An electric cylinder swings on one pin through its rear fork and the machine's eye. Work from the middle of the pin's length. The eye fills the 28 mm gap between two lugs, each 12 mm thick, so the fork is 52 mm over its outer faces. The lug holes are reamed to 12 mm. The customer fits and removes the pin with ordinary tools, and it must not wander out sideways while the cylinder swings. The greatest load is 2,030 N across the pin, in either direction. The machines stand indoors in some dust. One per cylinder, so 1,000 a year.

Bending decides the material. With the load spread over the eye and each lug reacting at its middle, the moment is 1,015 N x 13 mm. On a solid 11.95 mm pin that is 79 MPa, which suits C45 without hardening. Shear is only 9 MPa.

I turn it from bar, grind it centreless to 11.95 mm so it slides into the reamed holes, and zinc plate it against rust.

A head would save one clip but need larger bar and more turning. A plain pin with a standard circlip at each end can be fitted from either side. The grooves are 11.5 mm across and 1.1 wide and start 26.2 mm from the middle, 0.2 mm outside each lug, so the pin can turn freely. At 60 mm overall, 2.7 mm of pin remains beyond each groove to back the clip, with a 1 mm chamfer for entry.

The part in FreeCAD (millimetres):

```python
"""Pivot pin."""

import FreeCAD as App
import Part
from FreeCAD import Vector

CLEVIS_W = 52
PIN_HOLE = 12
PIN_D, PIN_L = 11.95, 60
CLIP_D, CLIP_GROOVE, CLIP_AT = 11.5, 1.1, CLEVIS_W / 2 + 0.2  # DIN 471 circlips keep the pin in


def ring(inner, outer, height, z):
    base = Vector(0, 0, z)
    return Part.makeCylinder(outer / 2, height, base).cut(Part.makeCylinder(inner / 2, height, base))


pin = Part.makeCylinder(PIN_D / 2, PIN_L, Vector(0, 0, -PIN_L / 2))
pin = pin.makeChamfer(1, [e for e in pin.Edges if isinstance(e.Curve, Part.Circle)])
for z in (CLIP_AT, -CLIP_AT - CLIP_GROOVE):
    pin = pin.cut(ring(CLIP_D, PIN_HOLE, CLIP_GROOVE, z))

result = pin
Part.show(result)
```
